Closes the service opening at the elbow end of a robot's hollow cast arm.

Datum: elbow axis x = 0, x outward along the arm; heights from the arm's flat back.

- Opening: from height 12 up, where these sizes hold; its sides lean inward by 1.1° as they rise. Straight edge at x = −88, half width 69, with 4 mm corners; the flanks widen to 87 at x = 140, past the arm's end.
- The arm's smooth skin ends at x = 117, 105, 80 and 25 at heights 0, 29, 54 and 76; its half width there is 115, 108, 96 and 79. The crown is at 93. The cap should continue this skin.
- At the straight edge it meets a panel whose top is at height 83.
- Three M5 threads: (48, ±58) at height 44, and (−73, 0) at 71.
- Inside, cables reach height 58.
- Spatter and knocks; cast edges vary. 300 a year.

The skin is curved both ways, so sheet would need forming and trimming; a moulding gives surface and screw seats in one shot. I use PC-ABS V0, which stands knocks and doesn't feed a flame.

The outside copies the arm's skin, tilted about the arm's tip so that it lies 9 mm lower at the straight edge. There its middle comes down from the crown at 93 to about the panel's 83. It is flush with the casting only at the tip: along the flanks it sinks more and more below the cast edge, by about 9 mm at the straight edge, so it doesn't continue the skin there. That must change: the flanks must follow the skin untilted, and only the middle may dip to the panel, with the inside following at the same wall. A gap of 0.8 mm all round takes up the scatter of the cast edge.

The wall is 3.5 mm, measured square to the arm's back, and more toward the tip. Square to the skin itself it thins where the cap is steep, to just under 3 mm at the tip and about 2 mm at the corners beside it. At each thread a recess of 13.5 mm takes the screw's head and its 10 mm washer, down to a floor 4 mm thick that stands on the arm's post. The recesses widen outward by 1.5° a side, and everything faces one way, so a two-plate mould without slides will do.

CAD program (build123d, mm):

```python
"""Elbow cap. x is measured from the arm's other axis, with the elbow axis at 750; y is the height, with the arm's back at 147."""

import math
from functools import cache
from itertools import accumulate
from typing import NamedTuple
from build123d import *

DRAFT = 1.5  # on the walls of sand castings
MOULD_DRAFT = 1.5  # on the walls and bosses of the covers
CLEARANCE = {3: 3.4, 4: 4.5, 5: 5.5, 6: 6.6, 8: 9, 10: 11, 12: 13.5, 16: 17.5}
UP = (Align.CENTER, Align.CENTER, Align.MIN)
MIDDLE = ((0, 0),)


class Bolts(NamedTuple):
    """A pattern of screws: the thread, and the places on the face that they enter."""
    m: int
    spots: tuple


def polar(radius, degrees):
    return radius * math.cos(math.radians(degrees)), radius * math.sin(math.radians(degrees))


def on_y(y, x=0, z=0, way=1):
    """A face across Y that looks along way; its own x is the link's x."""
    return Plane((x, y, z), x_dir=(1, 0, 0), z_dir=(0, way, 0)).location


def outline(corners, at=Location()):
    """A sketch through corners (u, v) or (u, v, radius), on the face at."""
    with BuildSketch() as sketch:
        Polygon(*[c[:2] for c in corners], align=None)
        for u, v, radius in (c for c in corners if len(c) == 3):
            fillet(sketch.vertices().sort_by_distance((u, v, 0))[0], radius)
    face = sketch.face()
    return at * (face if face.normal_at().Z > 0 else -face)


def mirrored(half):
    """The corners of an outline that is symmetric about u, from those on its +v side."""
    return [*half, *((c[0], -c[1], *c[2:]) for c in reversed(half) if c[1])]


def boss(at, d, height, spots=MIDDLE, mode=Mode.ADD):
    with Locations(*(at * Pos(s) for s in spots)):
        Cylinder(d / 2, height, align=UP, mode=mode)


def drafted_boss(at, d, height, spots, mode=Mode.ADD):
    """A moulded boss or recess that widens along z."""
    with Locations(*(at * Pos(s) for s in spots)):
        Cone(d / 2, d / 2 + height * math.tan(math.radians(MOULD_DRAFT)), height, align=UP, mode=mode)


def inset(corners, by):
    """An outline whose sides are moved inward."""
    points = [Vector(c[:2]) for c in corners]
    turn = math.copysign(1, sum(a.cross(b).Z for a, b in zip(points, points[1:] + points[:1])))
    out = []
    for before, here, after, corner in zip(points[-1:] + points[:-1], points, points[1:] + points[:1], corners):
        a, b = (Vector(0, 0, turn).cross(side).normalized() for side in (here - before, after - here))
        moved = here + (a + b) * (by / (1 + a.dot(b)))
        out.append((moved.X, moved.Y, *(max(r - by * turn * math.copysign(1, a.cross(b).Z), 1) for r in corner[2:])))
    return out


def slab(corners, near, far=None, draft=DRAFT, y=0):
    """A side outline (x, z) drawn out from the parting at y to near and far, with draft both ways."""
    levels = sorted({-(near if far is None else far), 0, near})
    wires = [outline(inset(corners, abs(k) * math.tan(math.radians(draft))), on_y(y + k, way=-1)).outer_wire() for k in levels]
    return Solid.make_loft(wires, ruled=True)


def moulding(body, room):
    with BuildPart() as shell:
        add(body)
        add(room, mode=Mode.SUBTRACT)
    return shell.part


ARM_BACK_Y = 147
ARM_ROWS = [(ARM_BACK_Y, -153, 149, 118, 115, 867), (176, -118, 141, 113, 108, 855), (201, -72, 125, 102, 96, 830), (223, 2, 101, 85, 79, 775), (240, 135, 72, 60, 60, 660)]
ARM_CROWN_Y = ARM_ROWS[-1][0]
ARM_RIM_Y = 159
SHOULDER_CAP, ELBOW_CAP = [(138, 88, 4), (-180, 122)], [(662, 69, 4), (890, 87)]  # each cap's straight edge, then its flank past the rim
CAP_TAB_Y, CAP_TAB_SCREWS = (208, 218), Bolts(5, ((126, 0), (677, 0)))
CAP_POSTS = (178, Bolts(5, ((-44, -89), (-44, 89)))), (191, Bolts(5, ((798, -58), (798, 58))))
CAP_WALL = 3.5
CAP_GAP = 0.8
CAP_GRIP = 4
CAP_RECESS_D = 13.5


def arm_skin(rows, start=8):
    """The arm's smooth body, through outlines that shrink toward its crown. They start at the waist, or with start 15 at the elbow's tip."""
    def egg(y, low, shoulder, waist, elbow, high):
        a, b = low + shoulder, high - elbow
        side = [(a - c, s) for c, s in (polar(shoulder, t) for t in range(0, 91, 18))]
        side += [(a + (b - a) * t, w) for t, w in ((0.14, shoulder - 0.22 * (shoulder - waist)), (0.36, shoulder - 0.68 * (shoulder - waist)), (0.62, waist), (0.87, (waist + 3 * elbow) / 4))]
        side += [(b + c, s) for c, s in (polar(elbow, t) for t in range(90, -1, -18))]
        steps = [1, 1, 1, 1, 1, 2.3, 3.7, 4.5, 4.2, 2.5, 1, 1, 1, 1, 1]
        points, steps = [*side, *((x, -z) for x, z in side[-2:0:-1])], steps + steps[::-1]
        return Wire([Edge.make_spline([Vector(x, y, z) for x, z in points[start:] + points[:start]], periodic=True, parameters=[0, *accumulate(steps[start:] + steps[:start])])])
    return Solid.make_loft([egg(*row) for row in rows])


def cap_zone(cap, gap=0, y=ARM_RIM_Y):
    """The opening that a cap closes, from y up past the crown."""
    draft = 1.1
    return slab(inset(mirrored(cap), gap + (y - ARM_RIM_Y) * math.tan(math.radians(draft))), ARM_CROWN_Y + 15 - y, 0, draft, y)


def cap_screws(end):
    """The faces in the arm that a cap stands on, each with its screws."""
    return CAP_POSTS[end], (CAP_TAB_Y[1], Bolts(CAP_TAB_SCREWS.m, CAP_TAB_SCREWS.spots[end:end + 1]))


@cache
def cap_shape(end):
    """A cap's outside and its room. It follows the arm's crown, flush at the arm's tip and sunk to the panel at its straight edge."""
    cap, tip = ((SHOULDER_CAP, ARM_ROWS[0][1]), (ELBOW_CAP, ARM_ROWS[0][5]))[end]
    way = math.copysign(1, cap[0][0] - tip)
    sunk = arm_skin(ARM_ROWS).rotate(Axis((tip, ARM_RIM_Y, 0), (0, 0, 1)), -math.degrees(math.atan(9 / (cap[0][0] - tip))))
    with BuildPart() as body:
        add(sunk & cap_zone(cap, CAP_GAP, ARM_RIM_Y + CAP_GAP))
        for y, bolts in cap_screws(end):
            drafted_boss(on_y(y + CAP_GRIP), CAP_RECESS_D, 30, bolts.spots, Mode.SUBTRACT)
    with BuildPart() as room:
        add(Pos(1.5 * way, -CAP_WALL, 0) * sunk)
        for y, bolts in cap_screws(end):
            drafted_boss(on_y(y), CAP_RECESS_D + 4.5, 30, bolts.spots, Mode.SUBTRACT)
            boss(on_y(y), CLEARANCE[bolts.m], CAP_GRIP, bolts.spots)
    return body.part, room.part


result = moulding(*cap_shape(1))
```
